Inside a cone lamp shade, one piece must hold shade, lampholder and support tube together. Depths are from the centre of the shade's top face. The shade is 0.91 mm aluminium, 38 mm across its top, with an 18° half angle. A collar's 8 mm spigot reaches 3 mm down and holds an M4 thread. An 11.1 mm tube comes from the wall side at 28 mm depth and ends 5.5 mm short of the axis, with a 3 mm dimple underneath, 14 mm from the axis. From its mouth two leads and a cord grip, 8 x 8.5 x 14.8 mm with its screw, need room and a way down. The holder's base, 35 mm across with a groove 8.5 mm wide and 1 mm deep, lies 51 mm down and takes two M3 screws 18 mm apart. Gusts put 25 N on the shade at 170 mm depth; a hand pushes up with 50 N. The lamp is 100 W, and stray water must drain. 10,000 a year.

So many seats in one small piece call for a casting, and the volume pays for a die. Aluminium A380 stands the heat; walls are 2 mm, with 1.5° draft inside the tower.

The tower rises to the shade's flat top, where the M4 screw clamps it. A deck seats in the cone 39 to 41 mm down. The gust loads it with 25 × 170 / 40 = 106 N.

A boss on the wall side has an 11.3 mm socket that holds the tube over 16 mm and opens into the tower. The tower is 18 × 11 mm at its mouth, for grip and leads. An M5 set screw comes up through the deck into the dimple.

Two 6.7 mm posts, 11 mm high, stand in the holder's groove, with blind M3 threads. The deck's back is cut flat for the gate, which leaves water a gap 17 mm long, 1.2 mm wide at its middle and running out to nothing at its ends. The boss is thick under the socket and may be porous there.

CAD program (CadQuery, mm):

```python
"""Bracket."""

from math import cos, radians, tan
import cadquery as cq

PITCH = {3: 0.5, 4: 0.7, 5: 0.8}  # metric coarse threads
DRILL_POINT = 0.3  # of the drill's diameter
PLATE_Z = 222
STANDOFF_SPAN = 54
CROSS_END = 5.5  # the cross tube runs on into the shade, and ends so far from its axis
SPIGOT_L = 3
SPIGOT_HOLE = 8.3
TOP_SCREW_HOLE = 4.5
SHADE_H = 277
TOP_D = 38
CONE = 18
SHADE_T = 0.91
BRACKET_T, BRACKET_R, DRAFT, DECK_AT, DECK_FLAT = 2, 1, 1.5, 39, 29.5
TOWER_L, TOWER_W, TOWER_X, TOWER_R, SCREW_SEAT = 18, 11, 2.5, 2.5, 6  # the tower's inside, at its mouth
BOSS_L, BOSS_W, BOSS_TOP, BOSS_R, BOSS_X, BOSS_BORE = 20, 17.5, 20, 7.5, -12.5, 11.3  # the socket for the cross tube
SET_SCREW = 5
SET_SCREW_X = -14
POST_D, POST_H, POST_TAP, POST_DRILL = 6.7, 11, 8.8, 9.8  # they stand in the groove of the holder's base
HOLDER_SPAN = 18
HOLDER_SCREW = 3
UPPER_Z = PLATE_Z + STANDOFF_SPAN / 2
CROSS_DROP = SHADE_H - UPPER_Z
DECK_END = DECK_AT + BRACKET_T
POSTS = [(0, -HOLDER_SPAN / 2), (0, HOLDER_SPAN / 2)]


def cone_r(depth):
    """The shade's outside radius, so far below its top."""
    return TOP_D / 2 + depth * tan(radians(CONE))


def turned(profile):
    """A solid of revolution about z, from (radius, z) corners."""
    return cq.Workplane("XZ").polyline(profile).close().revolve(360, (0, 0, 0), (0, 1, 0))


def drilled(d, depth):
    """What a drill takes out, from z = 0 up, with its point."""
    return turned([(0, 0), (d / 2, 0), (d / 2, depth), (0, depth + DRILL_POINT * d)])


def cone(top, bottom, inset):
    """The shade's cone between two depths, its wall set in by inset."""
    across = inset / cos(radians(CONE))
    return solid([(cone_r(depth) - across, depth) for depth in (top, bottom)])


def solid(profile):
    return turned([(0, profile[0][1]), *profile, (0, profile[-1][1])])


def tower(length, width, radius, top, draft):
    """A drafted block with rounded corners, from the deck's end up to the depth top."""
    outline = cq.Sketch().rect(length, width).vertices().fillet(radius)
    return (
        cq.Workplane("XY", origin=(TOWER_X, 0, DECK_END))
        .placeSketch(outline)
        .extrude(top - DECK_END, taper=draft)
    )


def tower_room():
    """The hollow of the bracket's tower: the way for the top screw, the cord grip and the leads."""
    return (
        tower(TOWER_L, TOWER_W, TOWER_R, SCREW_SEAT, DRAFT)
        .faces("<Z").edges().fillet(BRACKET_R / 2)
    )


def bracket_casting():
    """Upside down: z is the depth below the shade's top face, and the wall is towards -x.

    The deck's edge seats in the cone all round but for the flat at the back, and the tower reaches up to the shade's top.
    """
    boss = (
        cq.Workplane("XY", origin=(BOSS_X, 0, DECK_END))
        .rect(BOSS_L, BOSS_W)
        .extrude(BOSS_TOP - DECK_END, taper=DRAFT)
        .faces("<Z").edges("|X").fillet(BOSS_R)
    )
    shell = tower(
        TOWER_L + 2 * BRACKET_T, TOWER_W + 2 * BRACKET_T, TOWER_R + BRACKET_T, SHADE_T, DRAFT / 2
    )
    # the foot of the tower and the boss, on the deck
    foot = cq.selectors.BoxSelector(
        (-BOSS_L - 5, -BOSS_W, DECK_AT - 0.1), (TOWER_L, BOSS_W, DECK_AT + 0.1), boundingbox=True
    )
    body = (
        boss.union(shell)
        .union(cone(DECK_AT, DECK_END, SHADE_T))
        .edges(foot).fillet(BRACKET_R)
        .cut(tower_room())
    )
    posts = (
        cq.Workplane("XY", origin=(0, 0, DECK_END))
        .pushPoints(POSTS)
        .circle(POST_D / 2)
        .extrude(POST_H, taper=DRAFT)
    )
    body = (
        body.union(posts)
        .faces("<Z").workplane(origin=(0, 0, 0))
        .cboreHole(TOP_SCREW_HOLE, SPIGOT_HOLE, SPIGOT_L - SHADE_T / 2, SCREW_SEAT)
    )
    # this flat takes the gate, and lets water down the shade's back wall
    beyond = (
        cq.Workplane("YZ", origin=(-DECK_FLAT, 0, 0))
        .rect(4 * DECK_END, 4 * DECK_END)
        .extrude(-DECK_END)
    )
    return body.cut(beyond)


cross_bore = (
    drilled(BOSS_BORE, BOSS_L)
    .rotate((0, 0, 0), (0, 1, 0), 90)
    .translate((-CROSS_END - BOSS_L, 0, CROSS_DROP))
)
set_screw = (
    cq.Workplane("XY", origin=(SET_SCREW_X, 0, CROSS_DROP))
    .circle(SET_SCREW / 2)
    .extrude(DECK_END - CROSS_DROP)
)

result = (
    bracket_casting()
    .cut(cross_bore)
    .cut(set_screw)
    .faces(">Z").workplane(origin=(0, 0, 0))
    .pushPoints(POSTS).hole(HOLDER_SCREW, POST_TAP)
    .pushPoints(POSTS).hole(HOLDER_SCREW - PITCH[HOLDER_SCREW], POST_DRILL)
)
```
